- Carries a bevel gear at one end and a belt pulley at the other, in a robot's wrist.
- Datum: the gear's apex, z = 0, z toward the pulley.
- Gear with its two shims: z = 23 to 43, spline 20 × 0.6, held by a circlip at the apex side.
- Roller bearing 20 × 47 × 14, z = 43 to 57.
- Seal 30 × 47 × 7, z = 96.8 to 103.8; oil on the gear side.
- Ball bearing 20 × 52 × 22.2, z = 105.8 to 128.
- Pulley hub: z = 128 to 159.5, same spline, with a circlip outside. Belt centre at z = 147.
- Torque 11 N m rated, 27 at peak; belt pull 920 N; up to 3,125 rpm, both ways.
- A spline hob needs 8 mm to run out.
- Order: 1,500 a year.

The belt hangs outside the bearings and bends the shaft. At z = 128 the moment is 920 × 19 = 17.5 N m. The thinnest loaded section is the 16.8 mm neck where the hob runs out. It sees about 38 MPa in bending and 29 MPa in torsion at peak, which is low for 42CrMo4. Hardening to 52 HRC is for the splines and the seal.

The lip rubs at π × 0.03 × 3,125 / 60 = 4.9 m/s, so its 30 mm land is ground. The two 20 mm bearing seats are ground too.

The thick middle forms both bearing shoulders. It eases to 27 mm at each end, where the inner rings bear. The shaft is turned, 142.5 mm long, and hobbed with the same 31-tooth spline at both ends. It runs 3 mm past the gear and the pulley, so that the circlip grooves have metal beyond them.

The model, in CadQuery:

```python
"""Long bevel shaft."""

import math
import cadquery as cq


def polar(r, angle):
    return r * math.cos(math.radians(angle)), r * math.sin(math.radians(angle))


def stepped(z, *steps, edge=0.5):
    """The outline of steps (diameter, end) from z on, every outer corner chamfered."""
    cut, points = 2 * edge, []
    for k, (d, end) in enumerate(steps):
        free = [not 0 <= j < len(steps) or d - steps[j][0] > cut for j in (k - 1, k + 1)]
        points += [(d - cut, z), (d, z + edge)] if free[0] else [(d, z)]
        points += [(d, end - edge), (d - cut, end)] if free[1] else [(d, end)]
        z = end
    return points


SPLINE_MODULE, SPLINE_ANGLE, RUN_OUT = 0.6, 25, 8  # RUN_OUT: the neck that the hob needs behind a spline
SPLINE_THINNED = 0.02
spline_tip, spline_neck = lambda d: d - 0.2, lambda d: d - 3.2
involute = lambda angle: math.tan(angle) - angle


def spline_teeth(d):
    """The number of teeth, and their shift in modules."""
    teeth, rest = divmod(round(spline_tip(d) / SPLINE_MODULE - 2, 6), 1)
    return int(teeth), round(rest / 2, 3)


def spline_outline(d):
    (teeth, shift), m, pressure = spline_teeth(d), SPLINE_MODULE, math.radians(SPLINE_ANGLE)
    r, thickness = m * teeth / 2, m * (math.pi / 2 + 2 * shift * math.tan(pressure)) - SPLINE_THINNED
    half = lambda at: math.degrees(thickness / 2 / r + involute(pressure) - involute(math.acos(r * math.cos(pressure) / at)))
    root = r + m * (shift - 1.25)
    flank = [(root, 180 / teeth - math.degrees(m * (math.pi / 4 - 1.25 * math.tan(pressure)) / r))]
    flank += [(at, half(at)) for at in (root + 0.4 * m, d / 2 - 1.4 * m, d / 2)]
    return [polar(at, a + 360 * k / teeth) for k in range(teeth) for at, a in [(at, -a) for at, a in flank] + flank[::-1]]


CROSS_D = 20
B_TOE_WIDTH = 14  # cylindrical roller bearing NJ204 E
B_CROSS_WIDTH = 22.2  # double-row angular contact ball bearing 3304-2RS
S_CROSS_BORE = 30  # rotary shaft seal
SHAFT_CLIPS = {20: (19, 1.2)}  # DIN 471, by shaft
SHIM = 1
SHIM_LAND = 2
BEVEL_TOE = 23
BEVEL_BACK = 42
PULLEY_WIDTH = 22
PULLEY_FLANGE = 1.5
STUB_END = 3

SIDE_BELT = 147
GEAR_SEAT = BEVEL_BACK + SHIM  # from a mitre gear's apex to what its shim bears on
GEAR_NECK = GEAR_SEAT - SHIM_LAND  # and to where the neck of its spline ends
PULLEY_HUB = (-PULLEY_WIDTH / 2 - RUN_OUT, PULLEY_WIDTH / 2 + PULLEY_FLANGE)


def make_long_bevel_shaft():
    toe, clip, end = BEVEL_TOE - STUB_END, SIDE_BELT + PULLEY_HUB[0], SIDE_BELT + PULLEY_HUB[1] + STUB_END
    outside = stepped(
        toe,
        (spline_tip(CROSS_D), GEAR_NECK - RUN_OUT),
        (spline_neck(CROSS_D), GEAR_NECK),
        (CROSS_D, GEAR_SEAT + B_TOE_WIDTH),
        (CROSS_D + 7, GEAR_SEAT + B_TOE_WIDTH + 1),
        (S_CROSS_BORE, clip - B_CROSS_WIDTH - 1),
        (CROSS_D + 7, clip - B_CROSS_WIDTH),
        (CROSS_D, clip),
        (spline_neck(CROSS_D), clip + RUN_OUT),
        (spline_tip(CROSS_D), end),
    )
    shaft = (
        cq.Workplane("XZ")
        .polyline([(0, toe)] + [(d / 2, z) for d, z in outside] + [(0, end)])
        .close()
        .revolve(360, (0, 0, 0), (0, 1, 0))
    )

    # the lower faces of two circlips, with what they hold between them
    floor, width = SHAFT_CLIPS[CROSS_D]
    for z in (BEVEL_TOE - width, SIDE_BELT + PULLEY_HUB[1]):
        groove = cq.Workplane("XY", origin=(0, 0, z - 0.05)).circle(CROSS_D / 2 + 1).circle(floor / 2).extrude(width + 0.1)
        shaft = shaft.cut(groove)

    for z0, z1 in ((toe, GEAR_NECK - RUN_OUT), (clip + RUN_OUT, end)):
        gaps = (
            cq.Workplane("XY", origin=(0, 0, z0))
            .circle(CROSS_D / 2 + 1)
            .polyline(spline_outline(CROSS_D))
            .close()
            .extrude(z1 - z0)
        )
        shaft = shaft.cut(gaps, clean=False)
    return shaft


result = make_long_bevel_shaft()
```
